Oil reaches a robot's turret by two hoses, pressure and return. Please design the block that splits each in two: one branch to the shoulder, one to the arm.

It stands on a steel shelf 110 mm wide. Take the block's centre on the shelf as datum, x rearward. The hoses come up through two 38 mm holes in the shelf, which is 25 mm thick, pressure at (−25, −25) and return at (25, 25); their fittings have long hexagons, which stand out 20 mm under the shelf for the spanner. Two M10 threads in the shelf lie at (−36, 44) and (36, −44). The shoulder's steel tubes leave toward −x, the arm's hoses toward +y. All six connections are M22 × 1.5 ports to ISO 9974-1, with 28 mm spot faces, and each needs room for a 27 mm spanner.

Pressure is 155 bar, flow up to 60 l/min. The hoses tug at the block as the robot swings. 250 a year.

Two circuits have to cross inside one block, so I put them on two levels: pressure at 70 mm, return at 34. With 12 mm galleries that leaves 24 mm of metal between the levels. The block comes out at 100 × 110 × 90.

It is milled from 6061-T6 and drilled from four sides. Every gallery starts in a port, so none needs a plug. At 60 l/min the oil runs at 8.8 m/s, which I accept over so short a way.

Each inlet rises to its own level, where the three drillings join up. The arm's pressure port sits at x = −13, not in line with its inlet at −25, because there its thread would cut into the M10 screw's hole. The shoulder's gallery runs on to x = −10 to meet it.

The two screws stand at opposite corners, go through the full height, and have their heads sunk 11 mm.

CAD program (build123d, mm):

```python
"""Hose block."""

import math
from collections import namedtuple
from build123d import *

HOSE_BLOCK = (100, 110, 90)
BIG_PORT = 22
SMALL_PORT = 12
PORT_PITCH = 1.5
PORTS, SPOT_FACE = {BIG_PORT: (28, 17), SMALL_PORT: (18, 13)}, 1  # ISO 9974-1: the spot face on which a stud's soft ring seals, and the thread's depth
Metric = namedtuple("Metric", "pitch clear head counterbore key spanner")
METRIC = {3: Metric(0.5, 3.4, 5.5, 6.5, 2.5, 5.5), 4: Metric(0.7, 4.5, 7, 8, 3, 7), 5: Metric(0.8, 5.5, 8.5, 9.5, 4, 8), 6: Metric(1, 6.6, 10, 11, 5, 10),
          8: Metric(1.25, 9, 13, 15, 6, 13), 10: Metric(1.5, 11, 16, 18, 8, 16), 12: Metric(1.75, 13.5, 18, 20, 10, 18), 14: Metric(2, 15.5, 21, 24, 12, 21),
          16: Metric(2, 17.5, 24, 26, 14, 24), 20: Metric(2.5, 22, 30, 33, 17, 30)}
FLIP = Rot(0, 180, 0)
FACING = {"+Z": Rot(0, 0, 0), "-Z": FLIP, "+X": Rot(0, 90, 0), "-X": Rot(0, -90, 0), "+Y": Rot(-90, 0, 0), "-Y": Rot(90, 0, 0)}


def tan(degrees):
    return math.tan(math.radians(degrees))


def on(side, level, points=((0, 0),)):
    """Places on a face that looks toward side; the points give the two other coordinates, in the order x, y, z."""
    k = "XYZ".index(side[1])
    return [Pos(*p[:k], level, *p[k:]) * FACING[side] for p in points]


Holes = namedtuple("Holes", "name places d depth through tap pitch thread reamed sink_d sink", defaults=(False, 0, 0, 0, False, 0, 0))


def drilled(name, places, d, depth, through=False, seat=(0, 0)):
    return Holes(name, places, d, depth, through, sink_d=seat[0], sink=seat[1])


def clearance(name, places, size, depth, sunk=0):
    return Holes(name, places, METRIC[size].clear, depth, True, sink_d=METRIC[size].counterbore if sunk else 0, sink=sunk)


def tapped(name, places, size, thread, through=False, pitch=None):
    pitch = pitch or METRIC[size].pitch
    return Holes(name, places, round((size - pitch) * 20) / 20, thread if through else thread + math.ceil(3 * pitch), through, size, pitch, thread)


def port(name, places, size):
    spot_face, thread = PORTS[size]
    return tapped(name, places, size, thread, pitch=PORT_PITCH)._replace(sink_d=spot_face, sink=SPOT_FACE)


def drill(*patterns):
    """Cuts patterns of holes into the part that is being built."""
    for h in patterns:
        mouth = (h.tap or h.d) / 2
        points = [(0, 1), *([(h.sink_d / 2, 1), (h.sink_d / 2, -h.sink), (mouth, -h.sink)] if h.sink else [(mouth, 1)])]
        if h.through:
            points += [(mouth, -h.depth - 0.5), (0, -h.depth - 0.5)]
        else:
            points += [(mouth, -h.thread), (h.d / 2, -h.thread)] * bool(h.tap) + [(h.d / 2, -h.depth), (0, -h.depth - h.d / 2 / tan(59) * (h.d <= 25))]
        cutter = Solid.revolve(Face(Wire.make_polygon([(r, 0, z) for r, z in points])), 360, Axis.Z)
        with Locations(*h.places):
            add(cutter, mode=Mode.SUBTRACT)


def outline(*corners, plane=Plane.XY):
    """A polygon of (x, y) or (x, y, edge): a positive edge is a chamfer, a negative one a radius."""
    with BuildSketch() as sketch:
        Polygon(*[c[:2] for c in corners], align=None)
        for x, y, edge in [c for c in corners if len(c) > 2 and c[2]]:
            corner = sketch.vertices().sort_by_distance((x, y, 0))[0]
            chamfer(corner, edge) if edge > 0 else fillet(corner, -edge)
    face = sketch.face()
    return plane.location * (face if face.normal_at().Z > 0 else -face)


def rectangle(x0, y0, x1, y1, radius=0, plane=Plane.XY):
    return outline((x0, y0, -radius), (x1, y0, -radius), (x1, y1, -radius), (x0, y1, -radius), plane=plane)


def centred(size, radius=0):
    return rectangle(-size[0] / 2, -size[1] / 2, size[0] / 2, size[1] / 2, radius)


RISERS_AT = [(-25, -25), (25, 25)]
BLOCK_SCREWS_AT = [(-36, 44), (36, -44)]
BLOCK_UPPER, BLOCK_LOWER = 70, 34
BLOCK_INLETS = port("inlets", on("-Z", 0, RISERS_AT), BIG_PORT)
BLOCK_OUTLETS = port("shoulder outlets", on("-X", -HOSE_BLOCK[0] / 2, [(RISERS_AT[0][1], BLOCK_UPPER), (RISERS_AT[1][1], BLOCK_LOWER)]), BIG_PORT)
BLOCK_ARM_PORTS = port("arm outlets", on("+Y", HOSE_BLOCK[1] / 2, [(RISERS_AT[0][0] + 12, BLOCK_UPPER), (RISERS_AT[1][0], BLOCK_LOWER)]), BIG_PORT)
BLOCK_SCREWS = clearance("screws", on("+Z", HOSE_BLOCK[2], BLOCK_SCREWS_AT), 10, HOSE_BLOCK[2], 11)
HOSE_BLOCK_HOLES = [BLOCK_INLETS, BLOCK_OUTLETS, BLOCK_ARM_PORTS, BLOCK_SCREWS,
                    *[drilled("gallery", [place], 12, deep) for place, deep in zip([*BLOCK_INLETS.places, *BLOCK_OUTLETS.places, *BLOCK_ARM_PORTS.places], (BLOCK_UPPER + 4, BLOCK_LOWER + 4, 40, 79, 84, 34))]]
shape = centred(HOSE_BLOCK, 3)
thick = HOSE_BLOCK[2]
holes = HOSE_BLOCK_HOLES

with BuildPart() as plate:
    extrude(shape, thick)
    drill(*holes)

result = plate.part
```
